Four rods push up the lifting frame of an indoor robot from cranks of 30 mm throw, 1,200 rods a year. Each joins two parallel pins 150 mm apart through spherical bearings with outer rings 22 mm in diameter and 7 mm wide, pushes with up to 2.3 kN and now and then pulls with 0.6 kN. At the front, a round bearing housing of 44 mm stands in the rod's own plane, 72 mm to the side of the crank's axis and level with it, and the lower end must swing past. Below its centre the housing's straight sides spread, from 44 mm to 56 mm across at 53 mm down.

At mid stroke the lower pin stands 42 mm from the housing's centre. That leaves 42 - 22 = 20 mm for the end's radius. The tightest point comes just before, with the pin 3 mm below the centre, where the spreading side leaves 19.7 mm. I make both eyes 36 mm across, which clears by 1.7 mm and keeps 7 mm of steel around each bearing.

An 8 mm S355 plate is ample. Even if one eye's net section of about 114 mm² took the whole 2.3 kN, it would see 20 MPa. The shank is 18 mm wide and runs into the eyes with 20 mm radii.

The outline is laser-cut, but a laser edge cannot hold a bearing. Both eyes are therefore bored in one set-up, which also fixes the 150 mm. They are 0.025 mm under 22 mm for a press fit. The bore stops 0.8 mm short of the crank's side, and the 19 mm lip left there keeps the bearing from walking out on that side.

The model, in FreeCAD:

```python
"""Rod. A lip on the crank's side keeps each eye on its bearing."""

import math

import FreeCAD as App
import Part
from FreeCAD import Vector

EYE_PRESS = 0.025
ROD_L = 150
ROD_T = 8
ROD_EYE = 36
EYE_D = 22
LIP_D, LIP_T = 19, 0.8
WEB_W = 18
FILLET_R = 20

ROD_EYES = [Vector(0, 0, 0), Vector(0, ROD_L, 0)]

# The fillets touch both the web's sides and the eyes' rims
eye_r = ROD_EYE / 2
web_x = WEB_W / 2
fillet_x = web_x + FILLET_R
fillet_y = math.sqrt((eye_r + FILLET_R) ** 2 - fillet_x ** 2)
angle = math.atan2(fillet_y, fillet_x)
rim_x = eye_r * math.cos(angle)
rim_y = eye_r * math.sin(angle)
mid_x = fillet_x - FILLET_R * math.cos(angle / 2)
mid_y = fillet_y - FILLET_R * math.sin(angle / 2)


def arc(*points):
    return Part.Arc(*[Vector(x, y, 0) for x, y in points]).toShape()


def line(*points):
    return Part.LineSegment(*[Vector(x, y, 0) for x, y in points]).toShape()


profile = Part.Face(Part.Wire([
    arc((-rim_x, rim_y), (0, -eye_r), (rim_x, rim_y)),
    arc((rim_x, rim_y), (mid_x, mid_y), (web_x, fillet_y)),
    line((web_x, fillet_y), (web_x, ROD_L - fillet_y)),
    arc((web_x, ROD_L - fillet_y), (mid_x, ROD_L - mid_y), (rim_x, ROD_L - rim_y)),
    arc((rim_x, ROD_L - rim_y), (0, ROD_L + eye_r), (-rim_x, ROD_L - rim_y)),
    arc((-rim_x, ROD_L - rim_y), (-mid_x, ROD_L - mid_y), (-web_x, ROD_L - fillet_y)),
    line((-web_x, ROD_L - fillet_y), (-web_x, fillet_y)),
    arc((-web_x, fillet_y), (-mid_x, mid_y), (-rim_x, rim_y)),
]))
rod = profile.extrude(Vector(0, 0, ROD_T))

for eye in ROD_EYES:
    rod = rod.cut(Part.makeCylinder(LIP_D / 2, ROD_T + 2, eye - Vector(0, 0, 1)))
    rod = rod.cut(Part.makeCylinder((EYE_D - EYE_PRESS) / 2, ROD_T - LIP_T,
                                    eye + Vector(0, 0, LIP_T)))
    rod = rod.cut(Part.makeCone(EYE_D / 2 - 0.5, EYE_D / 2 + 0.5, 1,
                                eye + Vector(0, 0, ROD_T - 1)))

result = rod.removeSplitter()
Part.show(result)
```
